The free upper corner of an upright control panel would shake when plugs are pushed in. A fixed bracket runs parallel to it, and this part ties the two together.

- Panel and bracket are both 3 mm stainless sheet. Their facing surfaces are 51 mm apart.
- Each has one 4.5 mm hole, and the two holes are in line.
- Screws are M4 × 10, put in from the far side of each sheet.
- Expect up to 50 N at the panel, in any direction.
- The fitter slides the part in between the sheets after both are mounted.
- Clean, dry air behind covers; 100 a year.

A round bar with a thread in each end is enough. I cut it from 10 mm bright bar in free-machining stainless 303, face it to 51 mm, chamfer it and tap both ends M4. It needs no coating.

Each screw passes 3 mm of sheet and engages 7 mm. The full thread is 9 mm deep, so a screw clamps before it bottoms.

The 10 mm diameter leaves 3 mm of wall round the thread and a broad face against each sheet. If the bracket end alone held it, 50 N across the panel end would bend the tapped section by 50 × 51 / 96 = 27 MPa. Plain flat ends let the pillar slide in sideways between the mounted sheets.

The part in FreeCAD (millimetres):

```python
"""Panel pillar."""

import FreeCAD as App
import Part
from FreeCAD import Vector

UP = Vector(0, 0, 1)
DOWN = Vector(0, 0, -1)
PITCH = {3: 0.5, 4: 0.7, 5: 0.8, 6: 1, 8: 1.25, 10: 1.5}  # metric coarse threads
BREAK = 0.5
STOUT = 3
BRACKET_IN = 138
PANEL_Y = 84
PANEL_T = STOUT
PILLAR_D = 10
PILLAR_THREAD = 8
PANEL_FACE = PANEL_Y + PANEL_T
PILLAR_L = BRACKET_IN - PANEL_FACE


def blind_threads(shape, point, way, m, engaged):
    """Tapped 1.5 pitches deeper than the length allowed for the screw, and drilled 1.5 further."""
    tapped = Part.makeCylinder(m / 2, engaged + 1.5 * PITCH[m], point, way)
    drilled = Part.makeCylinder((m - PITCH[m]) / 2, engaged + 3 * PITCH[m], point, way)
    return shape.cut(tapped).cut(drilled)


d = PILLAR_D
length = PILLAR_L
m = 4
engaged = PILLAR_THREAD

bar = Part.makeCylinder(d / 2, length)
bar = bar.makeChamfer(BREAK, [e for e in bar.Edges if isinstance(e.Curve, Part.Circle)])
bar = blind_threads(bar, Vector(0, 0, 0), UP, m, engaged)
bar = blind_threads(bar, Vector(0, 0, length), DOWN, m, engaged)

result = bar
Part.show(result)
```
